A child opens this hatch in a toy drone's belly to change the cell. Datum: hinge line y 0, y rearward, belly's outer face z 0, z upward; mm.
- Opening: 28.9 wide, from y -6.0 to 58.5, in a wall 1.0 thick. Rear corners have a radius of 7.
- Hinge seats: round, 2.8 across, at z 6, starting at x ±14.6, with room to x ±16. They are closed after this part is laid in.
- The cell lies on it, up to 26 wide, from y 8.8 to 52.9. Foam presses it down with 4 N, or several times that for the thickest.
- Behind the cell, from y 54 to the opening's edge, there is free height up to z 12.
- Inside, the box that it closes runs from y -7.8 to 60.7. Beside the cell, at x ±13.3 to ±14.3, four fixed legs come down from above: two to z 5.8, from y 14.2 to 19.2, and two to z 3.1, from y 44.2 to 49.2. The rear two stop the door when it is pushed shut.
- It swings down 90°, opens with one finger at about 3.5 N, and cannot get lost.
- 100,000 a year.

Hinge, plate and latch come out of one ABS mould, so nothing can be lost and nothing needs assembly.

The plate is 28.4 mm wide, 63 mm long and 1.0 mm thick, flush with the belly. A rib along each side stiffens it under the foam's push. The ribs stand outside the cell and rise at the front to carry 2.6 mm pegs on the hinge line, reaching x ±15.9.

The latch is a U-shaped spring in the space behind the cell, about 14 mm wide and 1.3 mm thick. A straight tongue of that height would be short and stiff. The U doubles the bending length within 12 mm, for an estimated release force of 3.5 N, still to be tested. Its barb reaches 0.8 mm behind the edge of the opening.

The model, in build123d:

```python
"""Battery door. Swings on two pegs in closed seats, and is kept shut by a barb on a U spring, which lets go at about 3.5 N.

Drawn about the drone's origin: the brief's datum lies at y -20.7, z 37.5.
"""

import math
from build123d import *

WALL = 1.0
SHUT_OFF = 3.5
BELLY = 37.5
BOX_FRONT = -29.5
BOX_REAR = 41
BAY_W = 26.4
BAY_FLOOR = BELLY + WALL
HINGE_Y, HINGE_Z, HINGE_D, PEG_TIP = -20.7, 43.5, 2.6, 15.9
DOOR_HALF, DOOR_REAR, DOOR_R, DOOR_OPEN, DOOR_GAP = 14.2, 37.6, 6.8, 90, 0.25
DOOR_MOUTH = HINGE_Y - (HINGE_Z - BELLY) * math.tan(math.radians(DOOR_OPEN / 2))  # the open door hangs against this edge, 6 under its pegs
DOOR_FRONT = DOOR_MOUTH + 1.3
DOOR_RIB = [(-23, 45.3), (-18.4, 45.3), (-12, 43.5), (22, 40.5), (30, 40.5)]  # y, z of the top of its two side ribs
LATCH_W = 14
LATCH_T = 1.3
LATCH_Y = 33.25
LATCH_TOP = 49.3
LATCH_BARB = 0.8


def tan(degrees):
    return math.tan(math.radians(degrees))


def panel(half, front, rear, z, front_r, rear_r):
    """A rectangle across the y axis, with rounded corners."""
    with BuildSketch(Plane.XY.offset(z)) as plan:
        with Locations((0, (front + rear) / 2)):
            Rectangle(2 * half, rear - front)
        fillet(plan.vertices().group_by(Axis.Y)[0], front_r)
        fillet(plan.vertices().group_by(Axis.Y)[-1], rear_r)
    return plan.sketch


def block(x0, x1, y0, y1, z0, z1, draft=1.0):
    """A rib or core that tapers from z0 to z1, where it has these sizes."""
    more = abs(z1 - z0) * tan(draft)
    (x0, x1), (y0, y1) = sorted((x0, x1)), sorted((y0, y1))
    if not draft:
        return Solid.make_box(x1 - x0, y1 - y0, abs(z1 - z0), Plane((x0, y0, min(z0, z1))))
    way = 1 if z1 > z0 else -1
    root = Plane(((x0 + x1) / 2, (y0 + y1) / 2, z0), x_dir=(1, 0, 0), z_dir=(0, 0, way))
    return Solid.extrude_taper(Face.make_rect(x1 - x0 + 2 * more, y1 - y0 + 2 * more, root), (0, 0, z1 - z0), draft)


def latch_line(grow):
    """One side of the door's U spring, as (y, z): two splayed legs and the bow between them."""
    front, rear = LATCH_Y + LATCH_T / 2 - grow, DOOR_REAR - 0.2 - LATCH_T / 2 + grow
    lean = 0.25
    radius = (rear - front) / 2 - lean
    knee = LATCH_TOP - LATCH_T / 2 + grow - radius
    return (front, BAY_FLOOR), (front + lean, knee), ((front + rear) / 2, knee + radius), (rear - lean, knee), (rear, BAY_FLOOR)


def latch_face(grow):
    a, b, c, d, e = latch_line(grow)
    with BuildSketch(Plane.YZ) as face:
        with BuildLine():
            ThreePointArc(b, c, d)
            Polyline(d, e, a, b)
        make_face()
    return face.sketch


def latch_width():
    """The latch's sides lean, where steel shuts on steel."""
    return block(0.6 - LATCH_W / 2, LATCH_W / 2 - 0.6, 0, BOX_REAR, BELLY - 2, LATCH_TOP + 1, SHUT_OFF)


with BuildPart() as rib:
    with BuildSketch(Plane.YZ):
        Polygon((DOOR_FRONT + 0.5, BAY_FLOOR), (DOOR_RIB[-1][0] + 0.5, BAY_FLOOR), *DOOR_RIB[::-1], align=None)
    extrude(amount=DOOR_HALF + 1)
    top = DOOR_RIB[0][1] + 1
    lean = (top - BAY_FLOOR) * tan(0.6)
    add(block(BAY_W / 2 - 0.1 + lean, DOOR_HALF - lean, BOX_FRONT, BOX_REAR, BAY_FLOOR, top, 0.6), mode=Mode.INTERSECT)
with BuildPart() as peg:
    with BuildSketch(Plane((DOOR_HALF - WALL / 2, HINGE_Y, HINGE_Z), x_dir=(0, 0, 1), z_dir=(1, 0, 0))):
        Circle(HINGE_D / 2)
    extrude(amount=PEG_TIP - DOOR_HALF + WALL / 2)
    chamfer(peg.edges().group_by(Axis.X)[-1], 0.2)
inner, outer = latch_line(-LATCH_T / 2), latch_line(LATCH_T / 2)
with BuildPart() as latch:
    extrude(latch_face(LATCH_T / 2), LATCH_W, both=True)
    with BuildSketch(Plane.YZ):
        barb = DOOR_REAR + DOOR_GAP + LATCH_BARB
        Polygon((inner[4][0], BAY_FLOOR), (inner[4][0], BELLY - 1.3), (outer[4][0], BELLY - 1.3), (outer[4][0], BAY_FLOOR), (barb, BAY_FLOOR + 0.1), (barb, BAY_FLOOR + 0.7), (outer[4][0] - 0.3, BAY_FLOOR + 4), align=None)
    extrude(amount=LATCH_W, both=True)
    extrude(latch_face(-LATCH_T / 2), LATCH_W, both=True, mode=Mode.SUBTRACT)
    add(latch_width(), mode=Mode.INTERSECT)
with BuildPart() as door:
    extrude(panel(DOOR_HALF, DOOR_FRONT, DOOR_REAR, BELLY, 0.3, DOOR_R), WALL)
    add(block(-LATCH_W / 2 - 1.3, LATCH_W / 2 + 1.3, inner[0][0], BOX_REAR, BELLY, BAY_FLOOR, 0), mode=Mode.SUBTRACT)
    add([latch.part, rib.part, rib.part.mirror(Plane.YZ), peg.part, peg.part.mirror(Plane.YZ)])

result = door.part
```
